To climb walls, a pool robot must weigh almost nothing in water, and a float at each end has to lift at least 3.5 N, down to 3 m. The same piece serves front and rear. The space for it runs from 145 to 193 mm from the machine's middle, and 146 mm to each side, but only 134 mm from 182 mm outward, where the end panel's screw bosses stand. Roller tops turn below it at 92 mm above the floor. The cover above slopes down from 150 mm at the inner side, through 143 mm at 172 mm out, to 130 mm at 192 mm. The end panel has two pegs at 80 mm to each side, 113 mm above the floor. They are 9 mm across at the tip, 160 mm from the middle, and 9.7 mm at the float's outer face. Output is 40,000 a year.

Lift comes from volume, so the float fills its space. It is 264 mm long, which with the draft of its sides leaves nearly 3 mm to the screw bosses on each side, and 47 mm deep. Its top falls from 146 to 126 mm in two slopes, about 4 mm under the cover, and its underside stays 7 mm above the rollers. That gives about 0.48 litre. At a foam density of 0.16 g/cm³ the lift is 0.48 × 9.81 × 0.84, or 4 N. At 3 m the water squeezes the foam with 0.3 bar more. With 9% of the volume lost, the lift is still (0.437 - 0.077) × 9.81, or 3.5 N, so the foam must be stiff enough to lose no more than that.

The foam has closed cells, because open ones would fill with water. It is foamed in a mould, which gives both slopes and a skin without cutting. The sides have 1° of draft from the inner face, where the mould parts.

Two through holes take the pegs. They are 8.5 mm at the outer face and narrow inward, so they are more than 1 mm tight on the pegs and the foam holds by its own grip.

The model, in build123d:

```python
"""Body float. Closed-cell foam, pushed onto the pegs of an end panel."""

import math
from build123d import *

DRAFT = 1
BODY_FLOAT_ROWS = [(145, 146), (172, 139.5), (192, 126)]  # x from the middle, and the height of its top there
BODY_FLOAT_Z, BODY_FLOAT_L, FLOAT_PEG_AT, FLOAT_PEG_D = 99, 264, (160, 80, 113), 9  # pegs: x of the tip, y, z


def tan(degrees):
    return math.tan(math.radians(degrees))


def whole(half):
    """The outline, anticlockwise, of which half is the side at +y, from front to rear."""
    return [(x, -y) for x, y in half] + half[::-1]


def oblong(length, width, x=0, y=0):
    return whole([(-length / 2, width / 2), (length / 2, width / 2)]) if not (x or y) else [(a + x, b + y) for a, b in oblong(length, width)]


def grown(points, by):
    """An anticlockwise outline with each edge moved outward; by: one distance, or one for the edge before each corner."""
    corners, count = [Vector(p) for p in points], len(points)
    moves = by if isinstance(by, list) else [by] * count
    ways = [(corners[i] - corners[i - 1]).normalized() for i in range(count)]
    out = []
    for i in range(count):
        m, n = (Vector(w.Y, -w.X) for w in (ways[i], ways[(i + 1) % count]))
        s, t, c = moves[i], moves[(i + 1) % count], m.dot(n)
        out.append(corners[i] + (m * (s - c * t) + n * (t - c * s)) / (1 - c * c))
    return out


def rounded(points, radii=0, grow=0):
    """The face of an anticlockwise outline with rounded corners, grown outward."""
    corners, count = [Vector(p) for p in points], len(points)
    radii = list(radii) if isinstance(radii, (list, tuple)) else [radii] * count
    convex = [math.copysign(1, (corners[i] - corners[i - 1]).cross(corners[(i + 1) % count] - corners[i]).Z) for i in range(count)]
    radii = [max(r + grow * c, 0.3) if r else 0 for r, c in zip(radii, convex)]
    with BuildSketch() as outline:
        with BuildLine():
            if any(radii):
                FilletPolyline(*grown(points, grow), radius=radii, close=True)
            else:
                Polyline(*grown(points, grow), close=True)
        make_face()
    return outline.face()


class Peg(BasePartObject):
    """A drafted pin, boss or hole along z: d across at start, narrower toward end."""

    def __init__(self, d, start, end, draft=DRAFT, mode=Mode.ADD):
        height = abs(end - start)
        plane = Plane((0, 0, start), x_dir=(1, 0, 0), z_dir=(0, 0, end - start))
        super().__init__(Solid.make_cone(d / 2, d / 2 - height * tan(draft), height, plane) if draft else Solid.make_cylinder(d / 2, height, plane), mode=mode)


inner, outer = BODY_FLOAT_ROWS[0][0], BODY_FLOAT_ROWS[-1][0]
with BuildPart() as foam:
    sections = []
    for x, top in BODY_FLOAT_ROWS:
        draw = (x - inner) * tan(DRAFT)
        sections.append(Plane.YZ.offset(x) * rounded(oblong(BODY_FLOAT_L - 2 * draw, top - BODY_FLOAT_Z - draw, 0, (top + BODY_FLOAT_Z + draw) / 2), 5))
    loft(sections, ruled=True)
    with Locations(*[Location((0, side * FLOAT_PEG_AT[1], FLOAT_PEG_AT[2]), (0, 90, 0)) for side in (-1, 1)]):
        Peg(FLOAT_PEG_D - 0.5, outer, inner, mode=Mode.SUBTRACT)

result = foam.part
```
